This is the tube of a 40 mm bore cylinder that spreads pallet forks: 25 MPa at most, 37.5 at proof. Lengths are from its welded end.

- Base: a 39.9 mm spigot enters 6 mm and is welded.
- Piston: runs from 8 to 548 mm on polyurethane seals.
- Gland: from 548 to 608 mm. Its first 25 mm is a 34 mm sleeve; then it is 40.9 mm across, with an O-ring at 584 mm, and 41.9 mm over the last 6 mm.
- Circlip: heavy type for a 42 mm bore, groove 44.5 x 2.15 mm, outside the gland. It takes the piston's full thrust.
- Port boss: welded on, with a 13.8 mm spigot 1 mm long. Its oil must enter beside the gland's sleeve.

A moving bar passes 30 mm from the axis. Piston and gland are pushed in together from the open end, and their seals must survive that. 600 a year.

Honed S355 tube, 50 x 40 mm, gives the piston its finished track, and its 25 mm radius clears the moving bar by 5 mm. Away from the oil hole, the highest hoop stress is where the bore opens to 41 mm for the gland: 37.5 x (25² + 20.5²) / (25² - 20.5²) = 191 MPa. At the circlip's groove 408 mm² of wall remains, and 47 kN of proof thrust pulls it at 115 MPa.

The length is 615 mm, which leaves nearly 5 mm of steel outside the groove. The mouth steps from 42 to 41 to 40 mm, so the O-ring passes the circlip's groove without being squeezed. Each step has a 30 degree lead-in.

The 6 mm oil hole is at 563 mm, in the 41 mm part. The piston's seals cross it almost slack during assembly and never reach it at work. A 14 mm spot face, 1 mm deep, seats the boss. The mouth is bored after welding, because the heat would distort a finished seat.

The model, in FreeCAD:

```python
"""Barrel."""

import math
import FreeCAD as App
import Part
from FreeCAD import Vector

STROKE = 500
BORE = 40
BARREL_D = 50
BASE_L = 60
SPIGOT_L = 6
STOP_L = 2
PISTON_Z = BASE_L + SPIGOT_L + STOP_L
PISTON_L = 40
GLAND_Z = PISTON_Z + PISTON_L + STROKE
GLAND_L = 60
SLEEVE_L = 25
SEAT_D, SEAT_Z, LEAD_ANGLE = 41, 5, 30  # the port opens into the seat, where the piston's seals pass it almost unsqueezed
MOUTH_D, MOUTH_Z, MOUTH_END = 42, 54, 67  # the O-ring passes the mouth and its groove unsqueezed
RING_GROOVE_D = 44.5
RING_GROOVE = 2.15
BARREL_L = GLAND_Z + MOUTH_END - BASE_L
PORT_Z = (42, GLAND_Z + (SEAT_Z + SLEEVE_L) / 2)  # on the solid base, and over the gland's sleeve
OIL_D = 6
SPOT_D = 14
SPOT_DEEP = 1
EDGE = 1  # chamfer on turned edges


def turned(outline):
    """A round piece from its half section, given as (radius, z)."""
    points = [Vector(r, 0, z) for r, z in outline]
    face = Part.Face(Part.makePolygon(points + points[:1]))
    return face.revolve(Vector(0, 0, 0), Vector(0, 0, 1), 360)


def ring(inside, outside, z, length):
    """A ring or a groove about the z axis."""
    base = Vector(0, 0, z)
    return Part.makeCylinder(outside / 2, length, base).cut(Part.makeCylinder(inside / 2, length, base))


def lead_in(small, large, z):
    """A cone that widens to the large diameter at z, as (radius, z)."""
    return [(small / 2, z - (large - small) / 2 / math.tan(math.radians(LEAD_ANGLE))), (large / 2, z)]


MOUTH_CONES = [lead_in(BORE, SEAT_D, SEAT_Z), lead_in(SEAT_D, MOUTH_D, MOUTH_Z), lead_in(MOUTH_D, MOUTH_D + EDGE, MOUTH_END)]
GLAND_IN = GLAND_Z - BASE_L  # from the barrel's welded end


def boss_seat(z, depth):
    """The spot face for a port boss, and its oil hole."""
    spot = Part.makeCylinder(SPOT_D / 2, SPOT_DEEP)
    oil = Part.makeCylinder(OIL_D / 2, depth)
    seat = spot.fuse(oil).removeSplitter()
    inward = App.Rotation(Vector(0, 1, 0), Vector(0, 0, -1), Vector(-1, 0, 0), "ZXY")
    seat.Placement = App.Placement(Vector(BARREL_D / 2, 0, z), inward)
    return seat


barrel = (
    turned([(BORE / 2, 0), *[(r, GLAND_IN + z) for cone in MOUTH_CONES for r, z in cone], (BARREL_D / 2, BARREL_L), (BARREL_D / 2, 0)])
    .cut(ring(BORE, RING_GROOVE_D, GLAND_IN + GLAND_L, RING_GROOVE))
    .cut(boss_seat(PORT_Z[1] - BASE_L, OIL_D))
    .removeSplitter()
)

result = barrel
Part.show(result)
```
